This bracket fixes a drone's leg under its frame plate. One design must serve all four corners, left and right. Datum: the point where the leg's axis meets the plate's underside, with x pointing outwards.

- The leg leans out 28° from the vertical. It is a flat tube, 50 x 10 mm outside and 46.4 x 6.4 mm inside.
- The leg's square end lies 18 mm down its axis. Two M5 cross bolts sit 38 mm down, 12.5 mm each side.
- Plate holes for M4: x = -10.4 and x = 6, both at y = ±18.3 mm.
- The inner pair is bolted from below. Under the outer pair the leg is in the way.
- Landing load: 650 N upwards, 109 mm outboard of the datum.
- Field dirt and crop spray.
- 2,000 a year.

Every feature except the holes can lie in one side view, so the bracket is a 6061-T6 extrusion sawn to 45 mm.

A 9 mm head lies against the plate. From it a 6 mm tongue leans out at 28° and runs 42 mm into the leg, past the cross bolts, with a chamfered tip for entry. A 10 mm wide shoulder meets the leg's end.

The tongue's root is the weak section: 650 x 100 mm / 270 mm³ = 241 MPa, about yield, if it worked alone. The leg pressing on the shoulder takes a share, and a drop test must show how much.

The inner holes are plain, for bolts from below. The outer ones are blind M4 threads, 8.5 mm deep, entered from above. Holes mirrored about the middle let one piece fit every corner.

The model, in CadQuery:

```python
"""Leg bracket."""

import cadquery as cq

CLEAR = {4: 4.5, 5: 5.5}  # clearance holes, ISO 273 medium
ROTOR_X, ROTOR_Y = 495, 535
ARM_HEADING = -33
CLAMP_AT = 470
CLAMP_BOLT = 25
LEG_X, LEG_Y, LEG_BASE = 135, -43, 421  # the legs' tops: half track, middle and distance along the craft
LEG_HEADING, LEG_SPLAY = 48, 28
LEG_THICK = 10
LEG_TOP, LEG_BOLT_END, LEG_BOLT_PITCH = 18, 20, 25
TONGUE_WIDTH, TONGUE_THICK, TONGUE_DEPTH = 45, 6, 42
BRACKET_IN, BRACKET_OUT, BRACKET_THICK, BRACKET_OUTER_SCREW, BRACKET_TAP = 16, 14, 9, 6, 8.5


def both_sides(half):
    return [*half, *[(-x, z) for x, z in reversed(half)]]


def point(place, x, y, z):
    return (place * cq.Location(cq.Vector(x, y, z))).toTuple()[0]


# The front left arm and leg share one clamp bolt
POD = cq.Location(cq.Vector(ROTOR_X, -ROTOR_Y, 0), cq.Vector(0, 0, 1), ARM_HEADING)
LEG = cq.Location(cq.Vector(LEG_X, LEG_Y - LEG_BASE / 2, 0), cq.Vector(0, 0, 1), -LEG_HEADING)
LEAN = cq.Location(cq.Vector(0, 0, 0), cq.Vector(0, 1, 0), -LEG_SPLAY)
LEG_BOLTS = [(y, -LEG_TOP - LEG_BOLT_END) for y in (-LEG_BOLT_PITCH / 2, LEG_BOLT_PITCH / 2)]
SHARED = point(LEG.inverse * POD, -CLAMP_AT, CLAMP_BOLT, 0)
BRACKET_HOLES = [(x, sign * abs(SHARED[1])) for x in (SHARED[0], BRACKET_OUTER_SCREW) for sign in (-1, 1)]


def drilled(d, depth, tap, tap_depth):
    """The room of a blind hole from z = 0 down, with the drill's point and its thread at the major diameter."""
    profile = [
        (0, 0),
        (tap / 2, 0),
        (tap / 2, -tap_depth),
        (d / 2, -tap_depth),
        (d / 2, -depth),
        (0, -depth - 0.3 * d),
    ]
    return cq.Workplane("XZ").polyline(profile).close().revolve(360, (0, 0, 0), (0, 1, 0))


def bracket_section():
    """A head under the plate, a shoulder for the leg's end and a chamfered tongue inside the leg."""
    tip, shoulder, tongue = LEG_TOP + TONGUE_DEPTH, LEG_THICK / 2, TONGUE_THICK / 2
    flank = [(shoulder, LEG_TOP), (tongue, LEG_TOP), (tongue, tip - 1), (tongue - 1, tip)]
    leaning = [point(LEAN, x, 0, -depth) for x, depth in both_sides(flank)]
    head = [(-3, -BRACKET_THICK), (-BRACKET_IN, -BRACKET_THICK), (-BRACKET_IN, 0), (BRACKET_OUT, 0)]
    return [*head, *[(x, z) for x, _, z in leaning]]


bracket = (
    cq.Workplane("XZ")
    .polyline(bracket_section())
    .close()
    .extrude(TONGUE_WIDTH / 2, both=True)
    .copyWorkplane(cq.Workplane("XY"))
    .pushPoints(BRACKET_HOLES[:2])
    .hole(CLEAR[4])
)

screw_hole = drilled(3.3, BRACKET_TAP + 2.5, 4, BRACKET_TAP)
for x, y in BRACKET_HOLES[2:]:
    bracket = bracket.cut(screw_hole.translate((x, y, 0)))

leg_bolts = (
    cq.Workplane("YZ")
    .pushPoints(LEG_BOLTS)
    .circle(CLEAR[5] / 2)
    .extrude(LEG_THICK / 2, both=True)
    .rotate((0, 0, 0), (0, 1, 0), -LEG_SPLAY)
)

result = bracket.cut(leg_bolts)
```
